- Wheel that tilts a spray nozzle by 30° each way; one per drone, 300 drones a year.
- Driven by a hardened steel pinion: module 0.8, 24 teeth, 20° pressure angle, 6 mm wide, 33.6 mm from the shaft's axis.
- The shaft is stainless steel. Its end is 10 mm thick and 14 mm long from the shoulder that the wheel sits against. A 3 mm cross pin passes 10 mm from that shoulder.
- Pinion and wheel start at the same plane as the shoulder.
- Peak torque at the wheel 7.2 N m, in short moves.
- Room inside the housing: 28 mm radius.
- Damp, no regular greasing.

Centre distance and module fix the count: 2 × 33.6 / 0.8 = 84 teeth, less 24, leaves 60. The wheel is then 49.6 mm over its tips and clears the housing by about 3 mm.

At 7.2 N m each tooth takes 7.2 / 0.024 = 300 N. Over a 6 mm face that bends its root with about 150 MPa, well within 7075-T6. Steel would be heavier for no gain here. Bare aluminium would wear against hardened steel, so the teeth are hard anodised to 25 µm and the bore is masked. Bare 7075 corrodes against the stainless shaft in the damp, so the bore is coated with a corrosion-inhibiting jointing compound when the wheel is fitted.

Only part of the rim is ever used, but a full wheel can be hobbed on its own bore, which keeps the teeth true to the shaft. They are thinned by 0.1 mm so that they don't bind.

A 22 mm hub runs the full 14 mm of the shaft's end and carries the cross pin clear of the teeth.

The model, in CadQuery:

```python
"""Tilt gear."""

from math import acos, cos, degrees, pi, radians, sin, tan
import cadquery as cq

SHAFT_RIGHT = 38
MODULE = 0.8
WHEEL_TEETH = 60
BACKLASH = 0.1
GEAR_X, GEAR_W, GEAR_BORE, GEAR_HUB, GEAR_PIN = 24, 6, 10, 22, 10


def swung(x, y, angle):
    """A point turned about the origin."""
    c, s = cos(radians(angle)), sin(radians(angle))
    return x * c - y * s, x * s + y * c


def gear_outline(teeth):
    """Involute teeth of 20 degrees, one of them on +x."""
    pitch = MODULE * teeth / 2
    base, root, tip = pitch * cos(radians(20)), pitch - 1.25 * MODULE, pitch + MODULE

    def half_angle(r):
        involute = [tan(a) - a for a in (radians(20), acos(min(base / r, 1)))]
        return degrees((pi * MODULE / 2 - BACKLASH) / (2 * pitch) + involute[0] - involute[1])

    outline = cq.Workplane("XY").moveTo(*swung(root, 0, -half_angle(root)))
    for k in range(teeth):
        up, down, following = (
            [swung(r, 0, 360 * n / teeth + way * half_angle(r)) for r in (root, pitch, tip)]
            for n, way in ((k, -1), (k, 1), (k + 1, -1))
        )
        outline = (
            outline.threePointArc(up[1], up[2])
            .lineTo(*down[2])
            .threePointArc(down[1], down[0])
            .lineTo(*following[0])
        )
    return outline.close()


hub = cq.Workplane("XY").circle(GEAR_HUB / 2).extrude(SHAFT_RIGHT - GEAR_X)
pin = cq.Workplane("XZ", origin=(0, 0, GEAR_PIN)).circle(3 / 2).extrude(GEAR_HUB, both=True)

result = (
    gear_outline(WHEEL_TEETH)
    .extrude(GEAR_W)
    .union(hub)
    .faces(">Z")
    .workplane(origin=(0, 0, 0))
    .hole(GEAR_BORE)
    .cut(pin)
)
```
